On top of a remote-controlled vehicle's three-legged mast, this piece joins the legs and carries a small radio receiver with a camera. Measured from the centre of the front leg's top, the two rear legs end 38 mm to each side and 20 mm back; all are 30 mm square tubes that lean 33 to 37 degrees, cut level. Downward, the front leg runs straight ahead and the rear ones outward and 28 degrees to the rear, each with two of its flats square to its lean. The receiver is 34 mm wide, its front face, on which the camera hangs down to 8 mm below the receiver's foot, lies 23 mm ahead of the front leg's centre, and two M5 screws 16 mm apart hold it 36 mm behind; its 8 mm lead comes up inside the front leg. Branches strike the mast, and 20 are needed a year.

The receiver weighs next to nothing, so what matters is a firm joint for three leaning tubes in passing branches. A flat S355 plate of 128 × 70 × 5 mm, laser-cut, lets each tube be welded from below. The rear legs set its width: their ends reach 59.7 mm from the middle, so on a plate 116 mm wide the outer corner of each would stand 1.7 mm past the side, where the weld finds no ledge and twigs can catch. At 128 mm, 4 mm of plate is left beside each corner.

Its front edge is flush with the receiver's face, so the camera looks ahead without seeing the plate. Over the front leg a 24 mm hole lets the lead come straight up into the receiver, where no branch can catch it. The two M5 holes lie between the rear legs, clear of their walls, and are tapped after welding; 5 mm of plate gives six turns of thread, enough for so light a unit. The corners are rounded to 8 mm, so twigs and sleeves slide off.

The part in build123d (millimetres):

```python
"""Apex plate. The origin is the middle of its underside, 12 mm behind the centre of the front leg's top; y runs to the rear, z up.

Most of the sizes listed below belong to other parts of the vehicle.
"""

import math
from build123d import *

def sin(a):
    return math.sin(math.radians(a))


def cos(a):
    return math.cos(math.radians(a))


def polar(r, a, centre=(0, 0)):
    return centre[0] + r * cos(a), centre[1] + r * sin(a)


def bearing_of(p, q):
    """The direction from p to q, in degrees."""
    return math.degrees(math.atan2(q[1] - p[1], q[0] - p[0]))


def bolt_circle(d, count, start=0):
    return [polar(d / 2, start + 360 * k / count) for k in range(count)]


def corners(a, b):
    return [(i * a / 2, j * b / 2) for i in (-1, 1) for j in (-1, 1)]


SIDES = (1, -1)
PITCH = {3: 0.5, 5: 0.8, 6: 1, 8: 1.25, 10: 1.5, 12: 1.75}
CORE = {5: 4.2, 6: 5, 8: 6.8, 10: 8.5, 12: 10.2}
CLEAR = {3: 3.4, 5: 5.5, 6: 6.6, 8: 9, 10: 11, 12: 13.5}
SHAFT_PLAY, CROSS_PLAY = 0.05, 0.01  # come off each keyed seat, and off the fast cross shaft, which is ground bar, h6
STUD_HEAD = (26, 2)
HOOP_R = 305
HOOP_T = 15
WHEEL_X = 580
SPOKES, SPOKE_W, SPOKE_WALL, SPOKE_FROM = 6, 25, 1.5, 38  # the spokes run in past the bolts, over the hub's flange
DISC_T = 6
WHEEL_BOLTS = bolt_circle(112, SPOKES, 180 / SPOKES)  # one M12 between each two spokes
SPOKE_L = math.sqrt((HOOP_R - HOOP_T) ** 2 - SPOKE_W**2 / 4) - SPOKE_FROM
WEB_X = 235
AXLE_D = 35
AXLE_FROM = 188
HUB_L = 62
HUB_FLANGE_T = 12
HUB_PILOT_L = 4
HUB_FACE = WHEEL_X - SPOKE_W / 2 - DISC_T
HUB_X = HUB_FACE + HUB_PILOT_L - HUB_L
TAPER_L = 58
AXLE_TO = HUB_X + TAPER_L  # the axle ends short of the cap, which so bears on the hub alone
HUB_HOLES, HUB_HOLE = bolt_circle(98, SPOKES), 24
UCF = {  # UCF207, UCF205, and UCFC205 with its spigot
    "Axle": dict(bore=35, play=SHAFT_PLAY, side=117, hub=90, bolts=corners(92, 92), hole=14, flange=16, high=34, ring=(46.1, 1.5, 44.4), seal=62, grub=(8, 6, 39)),
    "Shaft": dict(bore=25, play=CROSS_PLAY, side=95, hub=68, bolts=corners(70, 70), hole=12, flange=14, high=27, ring=(33.8, 1.7, 35.8), seal=45, grub=(6, 5, 31)),
    "Steady": dict(bore=25, play=CROSS_PLAY, side=115, hub=66, bolts=bolt_circle(90, 4, 45), hole=12, flange=10, high=21, ring=(33.8, -4.3, 29.8), seal=45, grub=(6, 5, 25), spigot=(70, 6)),
}
AXLE_BOLTS, SHAFT_BOLTS, STEADY_BOLTS = (size["bolts"] for size in UCF.values())
SHIELD_TOP = (1083, 759)
SHIELD_SLOPE = 37
SHIELD_T = 4
MOUNT_H = 20
MOUNT_DEPTH = SHIELD_T + STUD_HEAD[1]
FRAME_DEPTH = MOUNT_DEPTH + MOUNT_H
FRAME_W = 40
FRAME_WALL = 2
MOUNT_S = (60, 260)
BRACKET_L = 50
CUSHION_SPIGOT = (22, 4)
SLEEVE_D, SLEEVE_WALL, SLEEVE_L = 14, 1.5, FRAME_W + 2 * MOUNT_H  # the nut tightens on it


def on_shield(s, depth=0):
    return polar(depth, 270 + SHIELD_SLOPE, polar(s, 180 + SHIELD_SLOPE, SHIELD_TOP))


def shield_s(z, depth):
    """How far down the slope the line at that depth comes to height z."""
    return (on_shield(0, depth)[1] - z) / sin(SHIELD_SLOPE)


FLOOR_Z = 195
DECK_Z = 467
DECK_T = 2
SKIN_T = 2.5
FLOOR = FLOOR_Z + SKIN_T
DECK_TOP = DECK_Z + DECK_T
BEAM_W = 25
PIVOT, ARM_L = (715, 285), 750
ROTOR = (PIVOT[0] - ARM_L, PIVOT[1])
ARM_X = 695
ARM_H = 160
ARM_R = 50
ARM_T = 3
RIM_T = 5
BAND_X = ARM_X + ARM_T
FACET_TILT = 11
FACET_OFF = 80
ROOT_OFF = 72
ARM_SPAN = ARM_L + ROOT_OFF - FACET_OFF  # the arm's outline repeats, turned, about half of this
ARM_B = ARM_H / 2 - ARM_R
ARM_NOSE = [(-(FACET_OFF - ARM_R + b * sin(FACET_TILT)) / cos(FACET_TILT), b) for b in (ARM_B, -ARM_B)]
RIM_EDGE = 8
SEAM_A, COVER_PITCH = 62, 125
SCREW_B = ARM_H / 2 - RIM_EDGE
END_SCREWS = [polar(ARM_R - RIM_EDGE, 135, ARM_NOSE[0]), polar(ARM_R - RIM_EDGE, 230, ARM_NOSE[1]), (SEAM_A - 12, SCREW_B), (SEAM_A - 12, -SCREW_B)]
SIDE_SCREWS = [(ARM_SPAN / 2 + k * COVER_PITCH, b) for k in range(-2, 3) for b in (SCREW_B, -SCREW_B)]
COVER_SCREWS = END_SCREWS + SIDE_SCREWS + [(ARM_SPAN - a, -b) for a, b in END_SCREWS]
NOSE_PLATE_T = 10
ROOT_PLATE_T = 12
TRUNNION_D = 88.9
TRUNNION_WALL = 2.6
FLANGE_T = 6
FLANGE_PLUG_R = 59
JOURNAL_X = 324
JOURNAL_WEB = 14
SHOULDER_T = 10
JOURNAL_R, DOWEL = 28, (8, 20)  # screws, dowels and the lead's way share one circle, which a driver reaches through the trunnion
JOURNAL_SCREWS, JOURNAL_DOWELS = ([polar(JOURNAL_R, s * a) for a in angles for s in SIDES] for angles in ((20, 60, 140), (100,)))
BOSS_X = 340
BOSS_L = 74
BOSS_D = 110
BUSH_D = 88
BUSH_L = 36
BUSH_FLANGE = 5
NIPPLE_Z = 30
SHIM_T = 2
END_PLAY = 0.3
SHOULDER_X = BOSS_X + BOSS_L + BUSH_FLANGE + END_PLAY + SHIM_T
TRUNNION_X = SHOULDER_X + SHOULDER_T
LOCK_LEVER_T = 8
LOCK_THREAD = (24, 2, 14)
SKID_D, SKID_WALL, ELBOW_R, SKID_R, SKID_RUN, SKID_RISE, SKID_END = 60.3, 2.9, 50.8, 100, 100, 60, 92
SKID_COLLAR_T = 3
FACET = polar(ARM_R + SKID_COLLAR_T, 180 + FACET_TILT, (ROTOR[0] + (ARM_NOSE[0][0] + ARM_NOSE[1][0]) / 2, ROTOR[1]))
SKID_START = polar(ELBOW_R, 270 + FACET_TILT, polar(ELBOW_R, 180 + FACET_TILT, FACET))
SKID_LEG = (SKID_START[1] - SKID_D / 2 - SKID_R * (1 - sin(FACET_TILT))) / cos(FACET_TILT)
SKID_HEEL = SKID_START[0] + SKID_LEG * sin(FACET_TILT) + SKID_R * cos(FACET_TILT) + SKID_RUN
STRUT_START = polar(SKID_END, SKID_RISE, polar(SKID_R, SKID_RISE - 90, (SKID_HEEL, SKID_D / 2 + SKID_R)))
CRADLE_W = 60
CRADLE_WALL = 2
CRANK_T = 12
STEADY_T = 10
MOTOR_PLATE_T = 10
CRANK_SEAT = (82, 1)
CRANK_X = JOURNAL_X + CRANK_SEAT[1] - CRANK_T
MOTOR_BOLTS = bolt_circle(115, 4, 45)
SHAFT_D = 25
SHAFT_FROM = 160
PULLEY_X = BAND_X + ROOT_PLATE_T + UCF["Shaft"]["ring"][2]
PULLEY_W = 38
PULLEY_END = PULLEY_X + PULLEY_W
SLIDE_T = 15
SLIDE_DROP = 65
SLIDE_NUT = 12
CONDUIT_W, CONDUIT_WALL, CONDUIT_A, LEAD_TUBE_TO = 15, 1.5, (220, 640), 680  # keep the pickup's lead off the belt and the cross shaft
LEAD_WAY = CONDUIT_W - 2 * CONDUIT_WALL  # passes an M8 plug
PICKUP_T = 6
TUBE_D, TUBE_WALL, TUBE_X = 55, 4, 638
LINK_D = 8
LINK_W = 27
ROTOR_BEARING = (35, 72, 23)  # 2207-2RS
CLIP_FLOAT = {1: 0.15, -1: 1}  # to its circlip, which takes a sideways push on a skid before the wrap guard can rub
BEARING_X = {s: BAND_X - CLIP_FLOAT[s] - ROTOR_BEARING[2] for s in SIDES}
HOUSING_X = 656
HOUSING_T = 10
HOUSING_BOLTS = bolt_circle(104, 4, 45)
STAY_X = 735
FORK_GAP = 21
LEG_W, LEG_WALL, APEX_Z, APEX_Y, APEX, APEX_T, FOOT_T = 30, 1.5, 1254, 2030, (128, 70), 5, 6  # the apex plate leaves a ledge of 4 for the weld beside each rear leg's outer corner
FOOT_TOP = DECK_TOP + FOOT_T
FRONT_LEG = (Vector(0, 1430, FOOT_TOP), Vector(0, 2018, APEX_Z))
REAR_LEG = (Vector(384, 2222, 650), Vector(38, 2038, APEX_Z))
LEAD_HOLE = 24
LEG_TILT = [(top - low).get_angle(Vector(0, 0, 1)) for low, top in (FRONT_LEG, REAR_LEG)]
RECEIVER_SCREWS = [(-8, 36), (8, 36)]
STATION_T = 5
STATION_SCREWS = [(-24, -24), (24, 24)]
BATTERY = (300, 360, 240)
PAD_GAP = 4
STOP_W, STOP_WALL, STOP_L = 25, 1.5, 200
BATTERY_TOP = FLOOR + PAD_GAP + BATTERY[2]
BAY, COAMING_W, COAMING_WALL, LID_RIB_L = 380, 25, 1.5, 668  # the battery lifts out through a hatch of its own in the rear lid
RIVET_NUT = (9, 13, 20)
SINK_Y = (1005, 1665)
SINK_T = 8
UNITS = {  # body, screws, places on the heat plate
    "Rotor controller": ((156, 144, 62), corners(174, 120), [(0, 1115)]),
    "Wheel controller": ((80, 116, 48), [(0, -67), (0, 67)], [(50, 1280), (-50, 1280)]),
    "Fuse block": ((156, 56, 36), [(-87, 0), (87, 0)], [(0, 1405)]),
    "Contactor": ((70, 60, 70), [(0, -39), (0, 39)], [(-50, 1510)]),
    "Converter": ((70, 60, 32), [(0, -39), (0, 39)], [(50, 1500)]),
    "Main fuse": ((96, 36, 36), [(-57, 0), (57, 0)], [(-30, 1605)]),
    "Tilt sensor": ((36, 36, 20), [(0, -27), (0, 27)], [(68, 1596)]),
}


def broken(profile):
    """A profile of (r, z) or (r, z, chamfer) with its chamfers cut."""
    points = []
    for before, p, after in zip(profile[-1:] + profile[:-1], profile, profile[1:] + profile[:1]):
        points += [polar(p[2], bearing_of(p, q), p) for q in (before, after)] if len(p) == 3 else [p]
    return points


def turned(profile):
    with BuildPart() as part:
        with BuildSketch(Plane.XZ):
            Polygon(*broken(profile), align=None)
        revolve(axis=Axis.Z)
    return part.part


def ring(bore, d, z0, z1, edge=0):
    return [(r / 2, z, edge) if edge and r else (r / 2, z) for r, z in ((bore, z0), (d, z0), (d, z1), (bore, z1))]


def hole(at, along, d, depth):
    return {"at": list(at), "along": list(along), "d": d, "depth": depth}


def tapped(at, along, d, depth, drilled=None):
    return {**hole(at, along, CORE[d], drilled or depth + 3 * PITCH[d] + 0.3 * CORE[d]), "tap": d, "tap_depth": depth}


def box_section(w, wall):
    return {"type": "box", "w": w, "h": w, "wall": wall, "r": 2 * wall}


def tube_section(d, wall):
    return {"type": "tube", "d": d, "wall": wall}


def pad(size, t, holes=(), corner=4):
    """A plate with rounded corners; holes: (places, diameter)."""
    with BuildPart() as part:
        with BuildSketch():
            RectangleRounded(*size, corner)
            for places, d in holes:
                with Locations(*places):
                    Circle(d / 2, mode=Mode.SUBTRACT)
        extrude(amount=t)
    return part.part


def through(places, d, t):
    """Holes tapped through a plate that lies on z = 0."""
    return [tapped((x, y, t), (0, 0, -1), d, t + 2 * PITCH[d]) for x, y in places]


def clear_holes(places, d, top, t):
    return [hole((x, y, top), (0, 0, -1), d, t + 0.4 * d) for x, y in places]


def dowel_holes(t):
    return [{**hole((x, y, 0), (0, 0, 1), DOWEL[0] - 0.2, t + 5), "ream": DOWEL[0]} for x, y in JOURNAL_DOWELS]


RAIL_DEPTH = FRAME_DEPTH + FRAME_W / 2
BAR_X = STAY_X + FORK_GAP / 2
CUTS = {  # section, length, mitres
    "Spoke": (box_section(SPOKE_W, SPOKE_WALL), SPOKE_L),
    "Shield bar": (box_section(FRAME_W, FRAME_WALL), 2 * BAR_X),
    "Shield rail": (box_section(FRAME_W, FRAME_WALL), shield_s(DECK_TOP, RAIL_DEPTH) - FRAME_W / 2, 0, 90 - SHIELD_SLOPE),
    "Shield post": (box_section(FRAME_W, FRAME_WALL), (on_shield(0, FRAME_DEPTH + FRAME_W)[1] - DECK_TOP) / cos(SHIELD_SLOPE), 0, -SHIELD_SLOPE),
    "Deck beam": (box_section(BEAM_W, 2), 2 * WEB_X),
    "Battery stop": (box_section(STOP_W, STOP_WALL), STOP_L),
    "Battery post": (box_section(STOP_W, STOP_WALL), BATTERY_TOP - FLOOR - STUD_HEAD[1]),
    "Lid rib": (box_section(COAMING_W, COAMING_WALL), LID_RIB_L),
    "Coaming": (box_section(COAMING_W, COAMING_WALL), BAY),
    "Shield bracket": (box_section(FRAME_W, FRAME_WALL), BRACKET_L),
    "Mount sleeve": (tube_section(SLEEVE_D, SLEEVE_WALL), SLEEVE_L),
    "Trunnion": (tube_section(TRUNNION_D, TRUNNION_WALL), BAND_X - TRUNNION_X),
    "Skid strut": (tube_section(SKID_D, SKID_WALL), (ROTOR[1] - ARM_H / 2 - STRUT_START[1]) / sin(SKID_RISE), 0, 90 - SKID_RISE),
    "Cradle tube": (box_section(CRADLE_W, CRADLE_WALL), 2 * CRANK_X),
    "Lead conduit": (box_section(CONDUIT_W, CONDUIT_WALL), CONDUIT_A[1] - CONDUIT_A[0]),
    "Rotor tube": (tube_section(TUBE_D, TUBE_WALL), 2 * TUBE_X),
    "Lead tube": (tube_section(CONDUIT_W, CONDUIT_WALL), LEAD_TUBE_TO - JOURNAL_X - JOURNAL_WEB),
    "Front leg": (box_section(LEG_W, LEG_WALL), (FRONT_LEG[1] - FRONT_LEG[0]).length, LEG_TILT[0], LEG_TILT[0]),
    "Rear leg": (box_section(LEG_W, LEG_WALL), (REAR_LEG[1] - REAR_LEG[0]).length, LEG_TILT[1] / 2, LEG_TILT[1]),
    "Leg post": (box_section(LEG_W, LEG_WALL), REAR_LEG[0].Z - FOOT_TOP, 0, -LEG_TILT[1] / 2),
    "Axle": ({"type": "round", "d": AXLE_D}, AXLE_TO - AXLE_FROM),
    "Cross shaft": ({"type": "round", "d": SHAFT_D}, PULLEY_END - SHAFT_FROM),
}
STUB_SEAT = {s: BEARING_X[s] - TUBE_X for s in SIDES}
STUB_CLIP = {s: STUB_SEAT[s] + ROTOR_BEARING[2] for s in SIDES}
STUB_END = PULLEY_END - TUBE_X
HOUSING_L = BAND_X - HOUSING_X
BUSH_Z = BOSS_L - BUSH_L
ANCHOR_L = FRAME_DEPTH + (LINK_W - LINK_D) / 2
DRILLS = {
    "Trunnion flange": through([(-FLANGE_PLUG_R, 0)], 8, FLANGE_T),
    "Idler slide": through([(0, 0)], 12, SLIDE_T) + [tapped((0, -SLIDE_DROP, SLIDE_T / 2), (0, 1, 0), 8, SLIDE_NUT + 3)],
    "Station plate": through(STATION_SCREWS, 5, STATION_T),
    "Lock lever": [{**hole((0, 0, LOCK_LEVER_T), (0, 0, -1), LOCK_THREAD[0] - LOCK_THREAD[1], LOCK_LEVER_T + 15), "tap": LOCK_THREAD[0], "pitch": LOCK_THREAD[1], "tap_depth": LOCK_LEVER_T + 4}],
    "Root plate": through(SHAFT_BOLTS, 10, ROOT_PLATE_T),
    "Nose plate": clear_holes(HOUSING_BOLTS, CLEAR[8], NOSE_PLATE_T, NOSE_PLATE_T),
    "Motor plate": clear_holes(MOTOR_BOLTS, CLEAR[8], MOTOR_PLATE_T, MOTOR_PLATE_T),
    "Steady plate": through(STEADY_BOLTS, 10, STEADY_T),
    "Arm rim": through(COVER_SCREWS, 5, RIM_T),
    "Apex plate": through([(x, y + FRONT_LEG[1].Y - APEX_Y) for x, y in RECEIVER_SCREWS], 5, APEX_T),
    "Heat plate": through([(x + u, y + v - sum(SINK_Y) / 2) for _, screws, places in UNITS.values() for x, y in places for u, v in screws], 5, SINK_T),
    "Pickup bracket": [{**hole((0, 0, PICKUP_T), (0, 0, -1), 11, PICKUP_T + 9), "tap": 12, "pitch": 1, "tap_depth": PICKUP_T + 2}],
    "Hub": [tapped((x, y, HUB_L - HUB_PILOT_L), (0, 0, -1), 12, HUB_FLANGE_T + 4) for x, y in WHEEL_BOLTS] + clear_holes(HUB_HOLES, HUB_HOLE, HUB_L - HUB_PILOT_L, HUB_FLANGE_T),
    "Crank plate": through(JOURNAL_SCREWS, 8, CRANK_T) + dowel_holes(CRANK_T),
    **dict.fromkeys(("Drive housing", "Idle housing"), [tapped((x, y, HOUSING_L + HOUSING_T), (0, 0, -1), 8, HOUSING_T + 3) for x, y in HOUSING_BOLTS]),
    "Pivot boss": [tapped((s * BOSS_D / 2, 0, BUSH_Z + NIPPLE_Z), (-s, 0, 0), 6, 15) for s in SIDES],  # grease nipple, and the screw that locks the bush
    "Pivot bush": [hole((s * BUSH_D / 2, 0, NIPPLE_Z), (-s, 0, 0), CLEAR[6], 8) for s in SIDES],
    "Axle": [tapped((0, 0, AXLE_TO - AXLE_FROM), (0, 0, -1), 12, 26)],
    "Cross shaft": [tapped((0, 0, PULLEY_END - SHAFT_FROM), (0, 0, -1), 6, 14)],
    "Drive stub": [tapped((0, 0, STUB_END - 0.5), (0, 0, -1), 6, 14)],
    "Idle stub": [tapped((0, 0, STUB_CLIP[-1] - 0.5), (0, 0, -1), 6, 14)],  # the welded rotor runs between centres in these two holes
    "Journal": [hole((x, y, 0), (0, 0, 1), d, JOURNAL_WEB + 5) for places, d in ((JOURNAL_SCREWS, CLEAR[8]), ([(-JOURNAL_R, 0)], LEAD_WAY)) for x, y in places] + dowel_holes(JOURNAL_WEB),
    "Chain anchor": [tapped((0, 0, ANCHOR_L), (0, 0, -1), 10, 16)],
    **{piece: [hole((side * FRAME_W / 2, 0, z), (-side, 0, 0), CUSHION_SPIGOT[0], 14) for z in places for side in SIDES]
       for piece, places in (("Shield rail", [s - FRAME_W / 2 for s in MOUNT_S]), ("Shield bracket", [BRACKET_L / 2]))},
    **{piece: [hole((COAMING_W / 2, 0, CUTS[piece][1] / 2), (-1, 0, 0), RIVET_NUT[0], 8)] for piece in ("Lid rib", "Coaming")},
}
shape = pad(APEX, APEX_T, [([(0, FRONT_LEG[1].Y - APEX_Y)], LEAD_HOLE)], 8)
holes = DRILLS["Apex plate"]

with BuildPart() as part:
    add(shape)
    for h in holes:
        r, deep = h.get("ream", h["d"]) / 2, h["depth"]
        with Locations(Plane(h["at"], z_dir=h["along"])):
            add(turned([(0, -0.5), (r, -0.5), (r, deep - 0.6 * r), (0, deep)]), mode=Mode.SUBTRACT)
            if "tap" in h:
                add(turned(ring(0, h["tap"], -0.5, h["tap_depth"])), mode=Mode.SUBTRACT)

result = part.part
```
